The thin cover of a disk drive rings when the disks turn and the arm seeks. This part lies on the cover's raised field to quieten it.

- Field outline at its foot, in mm from the drive's middle line and front end: (-47, 4), (24, 4), (47, 16.5), (47, 61), (36.5, 82), (47, 89.5), (47, 129.5), (39.5, 136.6), (-39.5, 136.6), (-47, 129.5), (-47, 89.5), (-36.5, 82), (-47, 61). The first corner has a 46 mm radius. The flat top begins 2.8 mm inside this line.
- A screw recess 9.3 mm across at (15, 106) and a 1 mm air vent at (-31.5, 120) stay open.
- Height over the field: 0.7 mm, including a 0.1 mm label on top.
- Dry indoor air; 1,000,000 a year.

A second skin on a layer of adhesive quietens a panel: as the cover bends, the adhesive between the two sheets is sheared and takes up energy. That calls for a stiff sheet over as much of the flat as possible.

I choose 0.3 mm stainless steel 430. Sheet and label take 0.4 of the 0.7 mm allowed, which leaves 0.3 mm for the adhesive and for scatter. The sheet's cut edges need no plating. The outline follows the field 4 mm inside its foot, which keeps it 1.2 mm clear of the curved edge, where it could not lie flat. It covers 86 x 124.6 mm.

A 10 mm hole clears the screw recess, and a 3 mm hole leaves the vent open even if the sheet is stuck on slightly off its place. At a million a year, a compound die cuts outline and holes in one stroke, so they keep their places to each other.

CAD program (FreeCAD, mm):

```python
"""Damper."""

import math

import FreeCAD as App
import Part
from FreeCAD import Vector

PIVOT = (15, 106)
FIELD = [(-47, 4, 46), (24, 4, 8), (47, 16.5, 6), (47, 61, 36), (36.5, 82, 6), (47, 89.5, 6), (47, 129.5, 6), (39.5, 136.6, 6),
         (-39.5, 136.6, 6), (-47, 129.5, 6), (-47, 89.5, 6), (-36.5, 82, 6), (-47, 61, 36)]
VENT = (-31.5, 120)
DAMPER_T = 0.3
DAMPER_INSET = 4


def outline(corners):
    """A closed wire through corners (x, y, radius)."""
    points = [Vector(x, y, 0) for x, y, _ in corners]
    arcs = []
    for i, (_, _, radius) in enumerate(corners):
        corner = points[i]
        back = (points[i - 1] - corner).normalize()
        ahead = (points[(i + 1) % len(points)] - corner).normalize()
        half = back.getAngle(ahead) / 2
        reach = radius / math.tan(half)
        middle = (back + ahead).normalize() * (radius / math.sin(half) - radius)
        arcs.append((corner + back * reach, corner + middle, corner + ahead * reach))

    edges = []
    for i, (start, middle, end) in enumerate(arcs):
        edges.append(Part.Arc(start, middle, end).toShape())
        edges.append(Part.LineSegment(end, arcs[(i + 1) % len(arcs)][0]).toShape())
    return Part.Wire(edges)


damper = Part.Face(outline(FIELD)).makeOffset2D(-DAMPER_INSET).extrude(Vector(0, 0, DAMPER_T))
damper = damper.cut(Part.makeCylinder(10 / 2, DAMPER_T + 2, Vector(*PIVOT, -1)))
damper = damper.cut(Part.makeCylinder(3 / 2, DAMPER_T + 2, Vector(*VENT, -1)))

result = damper
Part.show(result)
```
